Please design the shelf for a drone's flight electronics. It stands over the power board on four M3 spacers at (±34, ±46) from the board's centre, y to the rear. Converters on the board end 6 mm below the spacers' tops.

On the shelf, stuck down: the flight controller, 70 x 44 mm and 90 g, on damping foam, centred at (0, 6); a receiver and a telemetry radio, each 28 x 22 mm and under 25 g, at (-15, -34) and (15, -34). A 4 mm cable rises from the board at (0, 44) to the controller's rear sockets. Other leads rise from the board beyond 42 mm on either side and must stay free to be plugged in.

The units see engine vibration and up to 9 g at landing. 120 a year.

At 9 g the units press down with about 12 N, so a flat 2 mm sheet of 5052-H32 is enough. It is laser-cut without a bend and anodised. The smooth top suits the adhesive foam and the stuck-on radios.

I make it 80 mm wide. That leaves 6 mm outside the screws' centres, and stops 2 mm short of the leads on either side. Its length of 104 mm leaves the same 6 mm in front and behind.

The controller's cable comes up through a slot of 40 x 8 mm at (0, 44), just behind the sockets. The four screw holes are 3.4 mm, and the corners have a 5 mm radius so that they do not catch wires.

The model, in OpenSCAD:

```openscad
// Avionics tray.

$fn = 96;

PANEL_T = 2;
BOARD = [140, 104, 1.6];
BOARD_SCREWS = [for (x = [-34, 34], y = [-46, 46]) [x, y]];
FLIGHT_SOCKET = [0, 44];
CLEAR_3 = 3.4;

module rounded_rectangle(size, r) {
    offset(r) offset(delta = -r) square(size, center = true);
}

module slot(length, width) {
    hull()
        for (x = [-1, 1] * (length - width) / 2)
            translate([x, 0]) circle(d = width);
}

module tray() {
    linear_extrude(PANEL_T)
        difference() {
            rounded_rectangle([80, BOARD[1]], 5);
            for (p = BOARD_SCREWS)
                translate(p) circle(d = CLEAR_3);
            translate(FLIGHT_SOCKET) slot(40, 8);
        }
}

tray();
```
